The tail of a robot's body shell, 3 mm ABS, floats on two rubber mounts and needs something inside it for them to hold. The mounts stand 141.5 mm to each side of the middle, each with an M6 stud 18 mm long pointing up. Midway between them the shell's inner face is about 30 mm above their top faces; it falls rearward at some 18° and is nearly level across. The tail weighs about 5 kg and sees 3 g, up and down, and the shell heats up in the sun. Fifty a year; no screws may show outside.

With no screws allowed through the skin, the part is bonded to it, so I make it of ABS too: it bonds well and grows with the shell in the heat.

One block across both mounts, 30 × 316 mm, fixes their spacing and gives some 9,500 mm² of bond. The load of about 150 N is then 0.016 MPa. The top is milled to the shell's inner form so that the glue line stays even, which leaves the block about 35 mm high in front and 25 mm behind. The underside is flat for the mounts.

ABS wouldn't hold an M6 thread for long. Two 8 mm holes take heat-set inserts 10 mm long; they are 20 mm deep to clear the 18 mm studs and still leave about 9 mm under the skin. Sawing from bar and milling one face needs no mould.

CAD program (CadQuery, mm):

```python
"""Rear saddle."""

import math
import cadquery as cq

DECK_Z = 776
SIDES = (-1, 1)  # left, right
SKIN = 3  # wall of the formed covers, in ABS where a boatyard would laminate
DRAFT = math.tan(math.radians(3))
LIP_Y = 450
SHELL_FOOT_Z = 330  # of the loft, far below the trimmed edge
SHELL_ROWS = [
    (-268, 320, 305, 280, 440, 468, 470, 470),
    (-263, 355, 340, 310, 478, 515, 522, 522),
    (-255, 395, 378, 345, 517, 560, 572, 572),
    (-236, 425, 405, 368, 560, 598, 618, 600),
    (-200, 442, 420, 380, 602, 632, 648, 606),
    (-150, 449, 427, 385, 634, 660, 670, 630),
    (-90, 450, 428, 385, 654, 680, 694, 672),
    (-30, 450, 428, 385, 662, 689, 703, 692),
    (30, 450, 427, 392, 658, 693, 707, 703),
    (90, 450, 425, 408, 642, 695, 712, 711),
    (150, 450, 426, 420, 610, 697, 717, 718),
    (210, 450, 427, 425, 566, 700, 722, 724),
    (270, 450, 428, 425, 550, 704, 728, 730),
    (335, 450, 428, 425, 551, 708, 735, 737),
    (405, 450, 428, 425, 555, 714, 744, 746),
    (480, 450, 428, 425, 559, 721, 754, 756),
    (560, 450, 428, 425, 563, 728, 764, 766),
    (640, 450, 428, 425, 566, 735, DECK_Z, DECK_Z),
    (720, 450, 428, 425, 569, 742, DECK_Z, DECK_Z),
    (800, 450, 428, 425, 572, 749, DECK_Z, DECK_Z),
    (875, 450, 428, 425, 575, 756, DECK_Z, DECK_Z),
    (945, 450, 428, 425, 582, 761, DECK_Z, DECK_Z),
    (1010, 450, 426, 423, 592, 764, DECK_Z, DECK_Z),
    (1065, 450, 425, 416, 632, 767, DECK_Z, DECK_Z),
    (1125, 450, 422, 406, 662, 769, DECK_Z, DECK_Z),
    (1190, 450, 419, 399, 680, 768, DECK_Z, DECK_Z),
    (1255, 450, 418, 398, 683, 764, DECK_Z, DECK_Z),
    (1315, 450, 418, 399, 676, 757, DECK_Z, DECK_Z),
    (1375, 450, 418, 401, 664, 746, 752, 748),
    (1432, 449, 418, 402, 652, 732, 736, 731),
    (1482, 442, 410, 396, 641, 715, 719, 716),
    (1513, 426, 389, 373, 632, 690, 697, 697),
    (1529, 407, 362, 342, 626, 657, 662, 662),
    (1537, 388, 336, 316, 622, 629, 630, 630),
    (1554, 366, 320, 298, 610, 616, 617, 617),
    (1563, 347, 306, 286, 591, 597, 598, 598),
    (1566, 335, 297, 277, 568, 574, 575, 575),
    (1568, 329, 291, 271, 544, 550, 551, 551),
    (1570, 323, 285, 265, 520, 526, 527, 527),
]
SHOULDER_Y, VALLEY_Y, RIDGE_Y, DECK_Y = 300, 245, 195, 140
SADDLE_X, SADDLE_Z = (-95, 1340), (640, 730)  # bonded blocks under the shell's ends, and their undersides
SADDLE_L, SADDLE_W = 30, 316
INSERT_D = 8
TUBE = (30, 40, 2)  # width, height, wall
RAIL_Y = 105
OUTER_Y = RAIL_Y + TUBE[0] / 2
LINER_T = 1.5
LINER_Y = OUTER_Y + LINER_T
HANGER_PLATE_T = 6
STRAP_SCREW = 20
STRAP_Y = (LINER_Y + HANGER_PLATE_T, LINER_Y)


def faired(guide):
    """Twice as many points, on the smooth curve that a guide polygon steers."""
    def mix(points, weights):
        return tuple(sum(w * v for w, v in zip(weights, values)) / sum(weights) for values in zip(*points))
    guide = [mix(guide[:2], (2, -1)), *guide, mix(guide[-2:], (-1, 2))]
    out = []
    for k in range(len(guide) - 3):
        out += [mix(guide[k:k + 3], (1, 4, 1)), mix(guide[k:k + 4], (1, 23, 23, 1))]
    return [*out, guide[-2]]


def way_at(points, k):
    """The direction of a row of points at one of them."""
    before, here, after = (points[min(max(k + n, 0), len(points) - 1)] for n in (-1, 0, 1))
    steps = [step.normalized() for step in (here - before, after - here) if step.Length]
    return sum(steps, cq.Vector()).normalized()


def through(points):
    return cq.Edge.makeSpline(points, parameters=list(range(len(points))))


def shell_section(x, lip, root, waist, flare, shoulder, ridge, centre):
    """Across the shell from left to right: lip, flare, waist, shoulder, valley, ridge and deck."""
    k, rise, step = lip / LIP_Y, shoulder - flare, ridge - shoulder
    half = [(lip + DRAFT * (flare - 45 - SHELL_FOOT_Z), SHELL_FOOT_Z), (lip + DRAFT * 45, flare - 90), (lip, flare - 45), (lip - 1, flare - 24), (root, flare - 8),
            (root + 0.35 * (waist - root), flare + 0.12 * rise), (waist, flare + 0.42 * rise), (waist + 0.35 * (k * SHOULDER_Y - waist), flare + 0.78 * rise),
            (k * SHOULDER_Y, shoulder), (k * VALLEY_Y, shoulder + 0.1 * step), (k * RIDGE_Y, ridge), (k * DECK_Y, (ridge + centre) / 2), (k * DECK_Y / 2, centre)]
    return [cq.Vector(x, y, z) for y, z in faired([*((-y, z) for y, z in half), (0, centre), *half[::-1]])]


def shell_net(wall):
    """Rows of points so far inside the body."""
    net = [shell_section(*row) for row in faired(SHELL_ROWS)]
    lines = list(zip(*net))
    return [[p - way_at(lines[j], i).cross(way_at(row, j)).normalized() * wall for j, p in enumerate(row)] for i, row in enumerate(net)]


def shell_body(wall):
    """The room inside a wall, as one solid."""
    net, sections = shell_net(wall), []
    for i, points in enumerate(net):
        if i in (0, len(net) - 1):
            points = [cq.Vector(points[len(points) // 2].x, p.y, p.z) for p in points]
        sections.append(cq.Wire.assembleEdges([through(points), cq.Edge.makeLine(points[-1], points[0])]))
    return cq.Solid.makeLoft(sections)


k = 1

room = cq.Workplane(obj=shell_body(SKIN)).translate((-SADDLE_X[k], 0, -SADDLE_Z[k]))
saddle_holes = (
    cq.Workplane("XY")
    .pushPoints([(0, side * (STRAP_Y[k] + STRAP_SCREW)) for side in SIDES])
    .circle(INSERT_D / 2)
    .extrude(20)
)

result = (
    cq.Workplane("XY")
    .box(SADDLE_L, SADDLE_W, 80, centered=(True, True, False))
    .intersect(room)
    .cut(saddle_holes)
)
```
